- Joins a 17 kg motor to the cradle of a crane drive, and bears one end of the wheel's shaft and one of the rotor.
- Stations in mm from the cradle's face, plus toward the motor.
- Cradle: bore 100; M6 threads on a 130 square. The screws, 25 long, go in with the motor complete.
- Wheel shaft: bearing 6006 at -21.5 to -8.5, free to shift 0.5 toward the motor; up to 3 kN. A nut turns at -24.
- Rotor: seal 20 x 35 x 7 at -4.5 to 2.5, roller bearing NU204 at 6 to 20, held by a circlip 47 x 1.75 (groove 49.5 x 1.85, from 20), grease cap 47 across at 22 to 26.
- Stator housing: starts at 59, recess 136 x 3. Four M6 tie screws on radius 79.5, at 45°, reach back to 50.6.
- Winding: radius 57.4, back to 33.6.
- Nobody aligns shafts at assembly. IP54; 1,500 a year.

With no aligning at the bench, this one piece has to put wheel shaft, rotor and stator on a common axis. It is turned from the stator's side first, then held on that register for the spigot and the wheel shaft's seat. The spigot is 99.96 mm and drops into the cradle's bore with 0.04 mm of play.

Iron suits it: the wheel's bearing brings up to 3 kN and the whole motor hangs from it. Sand casting forms the hollow barrel and, with a core each, four corner pockets.

The wheel bearing sits in a nose that reaches through the spigot to -22, 2 mm short of the nut. Its seat is 0.5 mm deeper than the bearing needs, for the shift.

Round the winding the barrel's bore is at least 129 mm, which leaves 7 mm. Each corner pocket is 39 mm long, so an M6 x 25 screw, 31 mm with its head, can be put in from the side. Lugs 10 mm thick behind the pockets are tapped for the tie screws.

CAD program (CadQuery, mm):

```python
"""Motor flange."""

import math
import cadquery as cq

PRESS = 0.03
END_FLOAT = 0.5  # behind a shaft's free bearing
SLIP = 0.04  # play of a spigot or keyed seat, off the shaft
CAST_DRAFT = 1.1
EDGE = 0.5  # the usual chamfer
M6_CLEAR = 6.6
FACE_Y = 55
WALL_EDGE = 1.5
BLEND = 8
SPIGOT_D = 100
SPIGOT_L = 10
FLANGE_SCREWS, FLANGE_T = 130, 10
TAIL_Y = -46.5
B6006 = (30, 55, 13)
NU204 = (20, 47, 14)
GROOVE_47 = (49.5, 1.85)
FRONT_SEAL = (20, 35, 7)
MOTOR_FLANGE_W, BARREL_R, BARREL_BORE_R = 148, 70, 64.5
CORNER_RIB, CORNER_RIB_T, LUG_R, LUG_T = 42, 5, 87, 10
STATOR_AT = 59
REGISTER_R = 68
TIE_R = 79.5
REGISTER_L = 2.5
BEARING_HUB_R = 29
FLANGE_WEB = 7
TAIL_HUB_R = 33
SPIGOT_BORE_R = 44
NOSE_AT = -5
FRONT_BEARING_AT = 6


def tan(degrees):
    return math.tan(math.radians(degrees))


def turned(*corners):
    """A round piece from its half section, through corners (r, z) or (r, z, radius)."""
    points = [c[:2] for c in corners]
    section = cq.Sketch().polygon([*points, points[0]])
    for r, z, radius in (c for c in corners if len(c) == 3):
        section = section.vertices(cq.selectors.NearestToPointSelector((r, z, 0))).fillet(radius).reset()
    return cq.Workplane("XZ").placeSketch(section).revolve(360, (0, 0, 0), (0, 1, 0))


def is_crease(edge, part):
    """Whether the part's faces meet at an angle at this edge."""
    middle = edge.positionAt(0.5)
    normals = [face.normalAt(middle) for face in edge.ancestors(part, "Face")]
    return normals[0].getAngle(normals[-1]) > math.radians(5)


def flange_profiles():
    """The flange's turned faces: spigot, register, and its bore from the wheel's side and from the rotor's"""
    spigot, register, tail, seal, seat = (SPIGOT_D - SLIP) / 2, REGISTER_R - SLIP / 2, B6006[1] / 2, (FRONT_SEAL[1] - PRESS) / 2, NU204[1] / 2
    floor, end, hub = END_FLOAT - FACE_Y - TAIL_Y, STATOR_AT + REGISTER_L, FRONT_BEARING_AT + NU204[2] + 6
    nose = floor - B6006[2] - 1
    return ([(spigot - 1, -SPIGOT_L), (spigot, 1 - SPIGOT_L), (spigot, 0)],
            [(register - EDGE, end), (register, end - EDGE), (register, STATOR_AT)],
            [(tail + EDGE, nose), (tail, nose + 1), (tail, floor), (23, floor), (23, NOSE_AT), (seal + EDGE, NOSE_AT), (seal, NOSE_AT + EDGE)],
            [(seat + EDGE, hub), (seat, hub - 1), (seat, FRONT_BEARING_AT), (20, FRONT_BEARING_AT), (20, FRONT_BEARING_AT - 1), (seal, FRONT_BEARING_AT - 1)])


def flange_hollow(corner):
    """The barrel shows between the flange's corners, and in a pocket at each, which two ribs and a lug frame."""
    inner, outer, far = CORNER_RIB - CORNER_RIB_T / 2, CORNER_RIB + CORNER_RIB_T / 2, 50
    centre = (outer + far / 2 if corner else 0, outer + far / 2, FLANGE_T)
    if corner:
        hollow = cq.Workplane("XY", origin=centre).rect(far, far).extrude(STATOR_AT - FLANGE_T - LUG_T)
    else:
        bottom = cq.Face.makePlane(far, 2 * inner - 1, centre).outerWire()
        top = bottom.offset2D(STATOR_AT * tan(CAST_DRAFT), "intersection")[0].moved(cq.Location((0, 0, STATOR_AT)))
        hollow = cq.Workplane(obj=cq.Solid.makeLoft([bottom, top]))
    barrel = cq.Solid.makeCone(BARREL_R + STATOR_AT * tan(CAST_DRAFT), BARREL_R - STATOR_AT * tan(CAST_DRAFT), 2 * STATOR_AT)
    return hollow.cut(cq.Workplane(obj=barrel)).edges().fillet(2.5)


def flange_body():
    """The motor flange without its bore and holes."""
    spigot, register, ((_, nose), *_), ((_, hub), *_) = flange_profiles()
    end = register[0][1]
    section = (
        cq.Sketch()
        .circle(LUG_R + 1)
        .rect(MOTOR_FLANGE_W - 2.2, MOTOR_FLANGE_W - 2.2, mode="i")
        .vertices()
        .fillet(BLEND)
        .reset()
    )
    body = (
        cq.Workplane("XY", origin=(0, 0, FLANGE_T / 2))
        .placeSketch(section)
        .extrude(STATOR_AT - FLANGE_T / 2, taper=CAST_DRAFT)
    )
    for hollow in (flange_hollow(False), flange_hollow(True)):
        for angle in (0, 90, 180, 270):
            body = body.cut(hollow.rotate((0, 0, 0), (0, 0, 1), angle))
    part = body.val()
    body = (
        body.edges()
        .filter(lambda e: FLANGE_T - 1 < e.Center().z < STATOR_AT - 1 and is_crease(e, part))
        .fillet(WALL_EDGE)
    )
    plate = (
        cq.Workplane("XY")
        .placeSketch(cq.Sketch().rect(MOTOR_FLANGE_W, MOTOR_FLANGE_W).vertices().fillet(8).reset())
        .extrude(FLANGE_T, taper=CAST_DRAFT)
        .faces(">Z")
        .edges()
        .fillet(0.8)
    )
    # spigot, bearing hubs and the room for the winding
    core = turned((0, nose), (TAIL_HUB_R, nose), (TAIL_HUB_R + 1, -1, 3), (SPIGOT_BORE_R - 1, -1, 3), (SPIGOT_BORE_R, -SPIGOT_L),
                  *spigot, *register[::-1], (0, end))
    room = turned((0, hub), (BEARING_HUB_R, hub, 1.5), (BEARING_HUB_R + 1, FLANGE_WEB, 4), (BARREL_BORE_R, FLANGE_WEB, 4),
                  (BARREL_BORE_R + 1.1, end), (0, end))
    return body.union(plate).union(core).cut(room)


_, _, front, back = flange_profiles()
bore = turned((0, front[0][1]), *front, *back[::-1], (0, back[0][1]))
groove = (
    cq.Workplane("XY", origin=(0, 0, FRONT_BEARING_AT + NU204[2]))
    .circle(GROOVE_47[0] / 2)
    .extrude(GROOVE_47[1])
)
screws = (
    cq.Workplane("XY")
    .rarray(FLANGE_SCREWS, FLANGE_SCREWS, 2, 2)
    .circle(M6_CLEAR / 2)
    .extrude(FLANGE_T)
)
ties = (
    cq.Workplane("XY", origin=(0, 0, STATOR_AT))
    .polarArray(TIE_R, 45, 360, 4)
    .circle(3)  # M6
    .extrude(-LUG_T)
)

result = flange_body().cut(bore).cut(groove).cut(screws).cut(ties)
```
